Between a vacuum robot's dust bin and the filter frame above it, air must not bypass the filters at 4,000 Pa. The frame closes down to 1.4 mm above the bin's rim, held by a catch that one finger opens.

Inside the following outline the rim is at least 2.3 mm wide. From its straight front edge, 197 mm long, the sides run back 51 mm and meet an arc of 156 mm radius, whose centre is 70 mm ahead of the front edge. A notch in the rear is 69 mm wide, 63 at its bottom, which lies 68.5 mm behind the front edge. The filter tray hangs inside the rim and leaves 3.7 mm at the front, measured from the outer edge. Dust settles here, and the joint is opened weekly. 50,000 a year.

The gap varies with two mouldings, so the seal must be soft enough to take up the difference without fighting a one-finger catch. Foam does this, and a steel-rule die cuts the whole ring from sheet in one stroke, with no joint that could leak.

The foam is 2 mm thick in a 1.4 mm gap, so it is squeezed by 30 %. If the frame bows up by 0.3 mm, 15 % is still left.

The ring follows the given outline and is 3.3 mm wide, about 4 at the notch's sides. That covers the 2.3 mm rim and 1 mm more on the inside. If the frame sits 0.3 mm to one side, the rim on that side still lands fully on foam. On the opposite side the foam's outer edge moves inward with the frame, and 2.0 mm of the 2.3 still lands on it, in an unbroken band. At the front it stays about 0.4 mm clear of the tray.

It is glued to the frame rather than the bin, so it lifts away when the dust is tipped out.

The part in CadQuery (millimetres):

```python
"""Bin seal. Under the filter frame, all round the bin's rim.

The origin is the centre of the rear arc, 70 mm ahead of the front edge; +y is forward, and z = 0 is the foam's lower face.
"""

import math
import cadquery as cq

DRAFT = 0.6  # degrees, on moulded walls
LEAN = math.tan(math.radians(DRAFT))
belly_z = 10
bin_half = 97.9
bin_front = -70.6
bin_r = 155.5
bin_rim_z = 62
bin_wall = 2.3
bin_notch_half, bin_notch_y = 35, -138
seal_t = 2


def bin_plan(t=0):
    """The bin's outline at its floor, less t."""
    half, r, front, notch = bin_half - t, bin_r - t, bin_front - t, bin_notch_half + t
    on_rim = lambda x: (x, -math.sqrt(r * r - x * x))
    return (
        cq.Workplane("XY")
        .moveTo(*on_rim(half))
        .lineTo(half, front)
        .lineTo(-half, front)
        .lineTo(*on_rim(-half))
        .threePointArc(on_rim(-70), on_rim(-notch))
        .lineTo(3 - notch, bin_notch_y + t)
        .lineTo(notch - 3, bin_notch_y + t)
        .lineTo(*on_rim(notch))
        .threePointArc(on_rim(70), on_rim(half))
        .close()
    )


flare = LEAN * (bin_rim_z - belly_z)
width = bin_wall + 1

seal = bin_plan(-flare).extrude(seal_t).cut(bin_plan(width - flare).extrude(seal_t))

result = seal
```
